In a panel meter, a moving coil swings 104° about a horizontal axis around a fixed magnet, and this part, one at each end of the coil, joins it to its pivot. Heights run outward along the axis from the winding's end face: the part centres on the 3.1 mm wide aluminium former (-0.7 to -0.5 mm) under the 2.6 mm wide winding, holds a 0.5 x 2 mm steel pivot with its point at 4.1 mm, and carries a hairspring collet of 1.2 mm bore at 3.0 to 3.3 mm and, at the front only, a 0.3 mm thick pointer with a 1.4 mm hole at 2.3 mm. The magnet's pole shoes begin at -1.5 mm and the jewel at 3.7 mm; each collet carries one coil end, insulated from the former, the rotor should weigh about 0.5 g, and 4,000 a year work indoors at 5 to 40 °C.

Coil, pivot, collet and pointer must share one axis, so the part is turned from bar, and only the saddle is milled. In 6061 aluminium it weighs 17.4 mm³ × 2.7 mg/mm³ = 0.047 g; a brass pair would add 0.2 g to a 0.5 g rotor, and steel would be drawn to the magnet. Anodising insulates it: two bare bases could join the coil's ends through the former and bypass the winding.

The saddle's slot is 3.175 mm wide, one cutter's width, and leaves about 0.04 mm on each side of the former. Its legs reach down 0.7 mm, past the winding and over the former's full edge, yet end 0.8 mm short of the pole shoes.

A shoulder at 2.3 mm seats the pointer. The 1.2 mm collar above it takes the collet and stops 0.3 mm short of the jewel. The blind 0.55 mm hole ends at 2.1 mm, which sets the pivot's point at 4.1 mm, and leaves 0.025 mm all round for cement.

CAD program (CadQuery, mm):

```python
"""Pivot base. Its saddle straddles the coil and centres on the former's edges; both are cemented in one jig, which holds them in line."""

import cadquery as cq

FORMER_T = 0.2
COIL_T = 0.5
FOOT_D, FOOT_L, COLLAR_D, COLLAR_L = 2.4, 2.3, 1.2, 3.4
SADDLE_D, SADDLE_T, SADDLE_W, SADDLE_DROP = 4.4, 0.4, 3.175, COIL_T + FORMER_T
PIVOT_HOLE = 0.55
PIVOT_SEAT = 2.1
PIVOT_BASE_PROFILE = [(COLLAR_D / 2, COLLAR_L), (COLLAR_D / 2, FOOT_L), (FOOT_D / 2, FOOT_L), (FOOT_D / 2, SADDLE_T),
                      (SADDLE_D / 2, SADDLE_T), (SADDLE_D / 2, -SADDLE_DROP)]

base = (
    cq.Workplane("XZ")
    .polyline([(0, COLLAR_L), *PIVOT_BASE_PROFILE, (0, -SADDLE_DROP)])
    .close()
    .revolve(360, (0, 0, 0), (0, 1, 0))
)
saddle_gap = cq.Workplane("XY", origin=(0, 0, -SADDLE_DROP)).box(
    SADDLE_W, 2 * SADDLE_D, SADDLE_DROP, centered=(True, True, False)
)
base = base.cut(saddle_gap)
base = base.faces(">Z").workplane(origin=(0, 0, COLLAR_L)).hole(PIVOT_HOLE, COLLAR_L - PIVOT_SEAT)

result = base
```
